Under a toy drone, a battery bay 66.1 mm long and 28.1 wide opens downward at z 3.5 above the ground and must be shut and opened by hand, without tools or loose pieces. With x forward from the bay's centre, the rear wall has a catch 12 mm wide and 1.7 deep, the front wall has two ledges 1.2 deep at 3.75 to 6.5 mm either side of the middle, all from z 3.5 to 4.5, with a notch between the ledges up to z 7.75; stops facing down at z 8.5 stand near both side walls at x -29 and 15, and the cell, 25 mm wide with its underside at z 7.0, lies between x -28.5 and 14.5. Ahead of it the battery's mated plug lies loose on this piece, from x 19.5 to 26.5 and up to z 8.7, and from x 28.8 to the front wall the bay's roof is at z 14.0. A foam pad pushes down with 3 N, the craft of about 120 g may land on this piece from 1 m without loading the cell, and 50,000 are made a year.

Hook in at the rear, click shut at the front: that needs no loose part. A tongue 10 mm wide reaches 1.15 mm over the rear catch. At the front, a U-shaped spring 9.7 mm high carries two barbs that reach 0.75 mm over the ledges, with a finger button between them in the notch. Its legs are 1.1 mm thick. I estimate 4 N and 0.8 % strain to free it, to be tested; ABS takes that repeatedly.

The plate is 1.0 mm thick with 0.25 mm of gap at the sides. Alone it would bend into the cell on a belly landing. So a flange along each side rises to z 8.5, passes the cell with 0.3 mm to spare and bears on the stops, at the rear over only 0.4 mm. The flanges also stiffen the plate, and their ramped ends lead it in.

Inside corners have R0.5 where flanges, tongue and latch rise. Three slots let air in ahead of the cell. Tongue and latch have flanks leaning 3°, on which the halves of the injection mould can shut.

The model, in CadQuery:

```python
"""Battery door."""

import math
import cadquery as cq

DRAFT = 0.7
SHUT_OFF = 3.0  # the draft of edges beside which the halves of a mould shut on each other
VENT = (1.5, 7.0)
VENT_PITCH = 3.5
BAY_L = 68.0
BAY_W = 30.0
BAY_LOW = 3.5
BAY_WALL = 1.05  # at its root
DOOR_T, DOOR_GAP = 1.0, 0.25
DOOR_FLANGE_T, DOOR_FLANGE_TOP, DOOR_FLANGE_RAMP = 1.0, 8.5, 2.0  # they stand beside the cell and bear on the stops, so that a landing goes round the cell
DOOR_CORNER_R = DOOR_T / 2  # where flanges, tongue and latch rise from the plate
TONGUE_W, CATCH_W, CATCH_L = 10.0, 12.0, 1.7
TONGUE_GAP, TONGUE_LEAD = 0.55, 0.4  # the door is gated at its tongue's tip: room for the vestige behind the door, and the lead-in under the tip
LATCH_W, LATCH_T, LATCH_GAP, LATCH_TOP = 12.0, 1.1, 1.6, 13.3  # a U spring: about 4 N and 0.8% of strain free it
LATCH_BARB, LATCH_RAMP, LATCH_LEDGE = 0.8, 1.8, 1.2
THUMB_W, THUMB_TOP, THUMB_OUT = 7.0, 7.5, 1.5  # the latch's button stands out of a notch in the bay's front wall
PLAY = 0.2  # round moulded pieces that slide


def rib(x, y, z_from, z_to, draft=DRAFT):
    """A rectangular rib or core blade that narrows toward z_to."""
    lean = abs(z_to - z_from) * math.tan(math.radians(draft))
    length, width = x[1] - x[0], y[1] - y[0]
    return (
        cq.Workplane("XY", origin=((x[0] + x[1]) / 2, (y[0] + y[1]) / 2, z_from))
        .rect(length, width)
        .workplane(offset=z_to - z_from)
        .rect(length - 2 * lean, width - 2 * lean)
        .loft(ruled=True)
    )


BAY_END = BAY_L / 2 - BAY_WALL + 0.1  # inside, at the door
BAY_SIDE = BAY_W / 2 - BAY_WALL + 0.1
DOOR_TOP = BAY_LOW + DOOR_T
LEDGE_Y = (THUMB_W / 2 + DOOR_GAP, LATCH_W / 2 + 0.5)  # the latch's two ledges lie beside the notch for its button
LATCH_FACE = BAY_END - LATCH_LEDGE - 0.05  # the latch's free leg, just behind its ledges
LATCH_ROOT = LATCH_FACE - LATCH_T - LATCH_GAP  # where the door's plate ends in the fixed leg


def latch_arch(wall, low, half_width):
    """The outside of the latch's U, or with wall the room between its legs."""
    middle, radius = LATCH_ROOT + LATCH_GAP / 2, LATCH_GAP / 2 + LATCH_T - wall
    spring = LATCH_TOP - LATCH_GAP / 2 - LATCH_T
    lean = (spring - BAY_LOW) * math.tan(math.radians(DRAFT))
    return (
        cq.Workplane("XZ")
        .moveTo(middle - radius + lean, spring)
        .threePointArc((middle, spring + radius - lean), (middle + radius - lean, spring))
        .lineTo(middle + radius, low)
        .lineTo(middle - radius, low)
        .close()
        .extrude(half_width, both=True)
    )


def between_flanks(x, width):
    """The room between the leaning flanks of the door's latch or tongue, which is as wide as that at the door's face."""
    return rib(x, (-width / 2, width / 2), BAY_LOW, LATCH_TOP + 1, draft=SHUT_OFF)


def door_latch():
    """A U spring. Its free leg has two barbs that hook over the bay's ledges, and between them a hollow button."""
    barb = (
        cq.Workplane("XZ", origin=(0, -LEDGE_Y[0], 0))
        .polyline([
            (LATCH_FACE - 0.5, DOOR_TOP),
            (LATCH_FACE + LATCH_BARB, DOOR_TOP),
            (LATCH_FACE + LATCH_BARB, DOOR_TOP + 0.4),
            (LATCH_FACE - 0.1, DOOR_TOP + 0.4 + LATCH_RAMP),
            (LATCH_FACE - 0.5, DOOR_TOP + 0.4 + LATCH_RAMP),
        ])
        .close()
        .extrude(LATCH_W - LEDGE_Y[0])
    )
    end, side = BAY_L / 2 + THUMB_OUT, THUMB_W / 2
    return (
        latch_arch(0, BAY_LOW, LATCH_W)
        .union(barb)
        .union(barb.mirror("XZ"))
        .intersect(between_flanks((0, end), LATCH_W))
        .union(rib((LATCH_FACE - 0.5, end), (-side, side), BAY_LOW, THUMB_TOP))
        .cut(rib((LATCH_FACE + 0.1, end - DOOR_T), (DOOR_T - side, side - DOOR_T), THUMB_TOP + 1, DOOR_TOP))
        .cut(latch_arch(LATCH_T, BAY_LOW - 1, LATCH_W))
    )


TONGUE_TIP, TONGUE_ROOT = -BAY_END + TONGUE_GAP, -BAY_END + CATCH_L + DOOR_GAP
TONGUE_LOW = DOOR_TOP + PLAY


def door_tongue():
    """Hooks over the catch in the bay's rear wall."""
    top = TONGUE_LOW + DOOR_T
    return (
        cq.Workplane("XZ")
        .polyline([
            (TONGUE_ROOT + 1.3, DOOR_TOP),
            (TONGUE_ROOT + DOOR_T, top),
            (TONGUE_TIP, top),
            (TONGUE_TIP, TONGUE_LOW + TONGUE_LEAD),
            (TONGUE_TIP + TONGUE_LEAD, TONGUE_LOW),
            (TONGUE_ROOT, TONGUE_LOW),
            (TONGUE_ROOT, DOOR_TOP),
        ])
        .close()
        .extrude(TONGUE_W, both=True)
        .intersect(between_flanks((-BAY_L, 0), TONGUE_W))
    )


def make_battery_door():
    end, side = BAY_END - DOOR_GAP, BAY_SIDE - DOOR_GAP
    plate = (
        cq.Workplane("XY", origin=(0, 0, BAY_LOW))
        .moveTo((TONGUE_TIP + end) / 2, 0)
        .rect(end - TONGUE_TIP, 2 * side)
        .extrude(DOOR_T)
        .edges("|Z")
        .fillet(1)
        .moveTo(TONGUE_ROOT - 2.5, 0)
        .rect(5, CATCH_W + 2 * DOOR_GAP)
        .cutBlind(DOOR_T)
        .moveTo(LATCH_ROOT - 0.2 + 5, 0)
        .rect(10, LATCH_W + 2)
        .cutBlind(DOOR_T)
        .pushPoints([(19 + i * VENT_PITCH, 0) for i in (-1, 0, 1)])
        .slot2D(2 * VENT[1], VENT[0], 90)
        .cutBlind(DOOR_T)
    )
    # a flange along each edge, whose ramped ends lead it into the bay
    flange = (
        rib((-end + 1.5, end - 1.5), (side - DOOR_FLANGE_T, side), DOOR_TOP, DOOR_FLANGE_TOP, draft=0.5)
        .faces(">Z")
        .edges("|Y")
        .chamfer(DOOR_FLANGE_RAMP)
    )
    door = plate.union(flange).union(flange.mirror("XZ")).union(door_tongue()).union(door_latch())
    # the inside corners along both flanges and across the roots of tongue and latch
    corners = [
        (0, side - DOOR_FLANGE_T, DOOR_TOP),
        (0, DOOR_FLANGE_T - side, DOOR_TOP),
        (TONGUE_ROOT + 1.3, 0, DOOR_TOP),
        (LATCH_ROOT - LATCH_T, 0, DOOR_TOP),
    ]
    edges = [door.edges(cq.selectors.NearestToPointSelector(p)).val() for p in corners]
    return door.newObject(edges).fillet(DOOR_CORNER_R)


result = make_battery_door()
```
